On top of a press loader's beam sits a junction box whose base is settled; its lid isn't. Take the middle of the base's underside as zero, x along the box. The base has a back wall, 240.2 mm wide, with its outer face at y = 44 and its top edge at 71 mm; all the sockets are in it and reach up to 66 mm. Its floor ends at y = −41.5. Low flanges at both ends have their outer faces at x = ±120.5, each with M4 threads at y = −20 and y = 4, 14 mm up. The lid closes everything else against oil mist, and comes off for work on the terminals with the cables still plugged in. An earth strap ends inside it on an M5 stud at x = 100, y = −25. We build 300 boxes a year.

Since the cables stay in the back wall, the lid is the other half of the box: top, front and both ends in one piece, open at the back. Lifted off, it bares the terminals from three sides.

I cut it from 2 mm DC01 by laser and bend it three times. The end walls slide over the base's flanges with their inner faces at ±120.5 mm, and the top lies on the back wall's edge at 71 mm. Outside it measures 245 × 88 × 73 mm. The front wall stands 0.5 mm clear of the floor's edge. The end walls have no such play: with 0.07 mm of powder on each face, the lid is about 0.3 mm tight over the flanges. Its end walls hang from the top alone, and spring out that far by hand.

At the front corners the end walls stop 0.4 mm short of the front wall. That lets the bends come out a little off, and a bead of sealant closes the seam and the 4 mm bend relief above it. The joint with the base is open too, by 0.4 mm at each side of the back wall and 0.5 mm along the floor's edge. So once the lid is screwed on, a second bead runs along the back wall's top and sides and round the lid's foot on the beam. It is cut to take the lid off, and laid anew afterwards. Two 4.5 mm holes in each end take the M4 screws. The stud is pressed into a 5 mm hole in the top, flush outside. The lid is tumbled and powder coated, with the stud's seat masked so that the earth makes contact.

The model, in CadQuery:

```python
"""Box lid."""

import math

import cadquery as cq

CLEARANCE = {3: 3.4, 4: 4.5, 5: 5.5, 6: 6.6, 8: 9, 16: 18}
SHEET = 2
BEND = 2 * SHEET
BOX_L = 245
BOX_D = 88
BOX_H = 73
LID_SCREWS = [(-20, 14), (4, 14)]
BOX_SEAM = 0.4  # where two walls meet; seams and bend reliefs get a bead of sealant, which is left off
LID_STUD = (100, -25)


def block(xs, ys, zs):
    size = [max(span) - min(span) for span in (xs, ys, zs)]
    return cq.Workplane("XY").box(*size, centered=False).translate((min(xs), min(ys), min(zs)))


half, front, back = BOX_L / 2 - BEND, BEND - BOX_D / 2, BOX_D / 2
wall_top = BOX_H - BEND
inside = BOX_L / 2 - SHEET

# Top with the two side walls
lid = block((-BOX_L / 2, BOX_L / 2), (front, back), (0, BOX_H)).edges("|Y and >Z").fillet(BEND)
hollow = block((-inside, inside), (front, back), (0, BOX_H - SHEET)).edges("|Y and >Z").fillet(BEND - SHEET)
lid = lid.cut(hollow)

# Front bend and wall
diagonal = math.sqrt(0.5)
outer, inner = BEND * diagonal, (BEND - SHEET) * diagonal
bend = (
    cq.Workplane("YZ")
    .moveTo(front, BOX_H)
    .threePointArc((front - outer, wall_top + outer), (front - BEND, wall_top))
    .lineTo(front - BEND + SHEET, wall_top)
    .threePointArc((front - inner, wall_top + inner), (front, BOX_H - SHEET))
    .close()
    .extrude(half, both=True)
)
wall = block((-BOX_L / 2, BOX_L / 2), (front - BEND, front - BEND + SHEET), (0, wall_top))
lid = lid.union(bend).union(wall)

# Side walls run on to the seam at the front wall
for way in (1, -1):
    lid = lid.union(block((way * BOX_L / 2, way * inside), (front - SHEET + BOX_SEAM, front), (0, wall_top)))

# Screw holes through both side walls, stud hole through the top
screws = cq.Workplane("YZ").pushPoints(LID_SCREWS).circle(CLEARANCE[4] / 2).extrude(BOX_L, both=True)
stud = cq.Workplane("XY").center(*LID_STUD).circle(5 / 2).extrude(2 * BOX_H)
lid = lid.cut(screws).cut(stud)

result = lid
```
